Vibrating feeders stand on welded steel frames with levelling feet. This part closes the lower end of each leg and takes the foot.

- The leg is square tube, 30 mm outside with a 2 mm wall and 3 mm corner radii.
- The foot has an M12 stem on the leg's axis, which must screw up and down and is locked by a nut from below. The stem may rise into the tube.
- The heaviest frame with its feeder weighs about 77 kg. The feeder stands 65 mm off the frame's middle, toward one foot, and the frame may rock on two feet, so one foot carries up to 440 N, with vibration.
- It stands on factory floors and is painted with the frame.
- 240 are needed a year.

The tube's wall is only 2 mm, too thin to weld a thread into directly, so the leg gets a solid end. A square of S235 matches the tube: 30 mm across with 3 mm corners, so the weld runs round an even edge and nothing sticks out to catch a shoe.

It is 12 mm thick. That gives the M12 thread one diameter of length, nearly seven turns, which is far more than 440 N needs and keeps the stem upright while the feeder shakes. The thread goes right through, so the stem can rise into the hollow leg as the foot is adjusted.

The outline is laser-cut, and the hole is then drilled and tapped. At 240 a year laser cutting suits the quantity and gives the rounded corners without further work.

The part in FreeCAD (millimetres):

```python
"""Stand foot plate."""

import FreeCAD as App
import Part
from FreeCAD import Vector

STAND_TUBE = 30
STAND_R = 3
STAND_FOOT_T = 12


def foot_plate(size, r, t, thread):
    plate = Part.makeBox(size, size, t, Vector(-size / 2, -size / 2, 0))
    corners = [e for e in plate.Edges if e.BoundBox.ZLength > t / 2]
    plate = plate.makeFillet(r, corners)
    return plate.cut(Part.makeCylinder(thread / 2, t))


def make_stand_foot_plate():
    return foot_plate(STAND_TUBE, STAND_R, STAND_FOOT_T, 12)


result = make_stand_foot_plate()
Part.show(result)
```
